A floor tile is a steel tray filled with foamed cement. This part closes it and lies right under the walking surface.

- The tray has 64 flat-topped domes on a 64 mm pitch, all in one plane. Each top is about 7 mm wide and must be joined to this part.
- The tray's rim lies 5.2 mm below that plane, 597.4 mm square with 4 mm corners. The tile's edge has to be closed and stiff there, as it rests on hard seats near its corners.
- A hard face sheet is bonded on top. Static must drain from it through this part into the tray.
- Edge strips grip under that face with a 45° nib, which needs 1.1 × 1.1 mm free along the upper outer edge.
- 2,950 N may press on any 25 mm square.
- Wet slurry must not leak out.

The cover works in compression, with cement behind it, so 1 mm of DC01 is enough and welds readily to the domes.

Its edge is drawn down into a skirt that stands on the tray's rim, 5.2 mm below the underside. Welded all round, skirt and rim make a closed box where a flat cover would leave only two thin layers. The skirt's corners are drawn closed with a 4 mm radius to match the rim, so there is no slit for slurry to leak through.

The bend is 1 mm inside and 2 mm outside. That outer radius just clears the strips' nib. The sheet has no holes; the slurry goes in elsewhere. After drawing it is restruck and trimmed level, so that the skirt meets the rim without a gap for the weld. The top is left unpainted, for a conductive bond to the face.

The part in OpenSCAD (millimetres):

```openscad
// Top sheet.

$fn = 96;

MODULE = 600;
PANEL = MODULE - 0.2;  // GB/T 36340: 600 +0/-0.4
EDGE_H = 9;
LAMINATE_T = 1.6;
SHEET_T = 1;
PAN_T = 1.2;
TRIM_T = 1;
GLUE = 0.2;  // takes up the shell's scatter, as the trims are glued on in a jig of the panel's size
SHELL = PANEL - 2 * (TRIM_T + GLUE);
SKIRT = EDGE_H - LAMINATE_T - SHEET_T - PAN_T;  // the top sheet turns down to the pan's rim and boxes the edge
SKIRT_R = 1;
SHELL_CORNER = 4;
eps = 0.01;

// A block on the top sheet's outside (depth 0) or inside (depth SHEET_T); z = 0 is the sheet's underside.
module lid_form(depth, height = SKIRT) {
    top = SHEET_T - depth;
    corner = SHELL_CORNER - depth;
    r = SKIRT_R + SHEET_T - depth;
    c = SHELL / 2 - depth - corner;

    hull()
        for (x = [-c, c], y = [-c, c])
            translate([x, y, 0])
                rotate_extrude()
                    polygon(concat(
                        [[0, -height], [corner, -height]],
                        [for (i = [0 : $fn / 4])
                            let (a = i * 360 / $fn)
                            [corner - r + r * cos(a), top - r + r * sin(a)]],
                        [[0, top]]
                    ));
}

difference() {
    lid_form(0);
    lid_form(SHEET_T, SKIRT + eps);
}
```
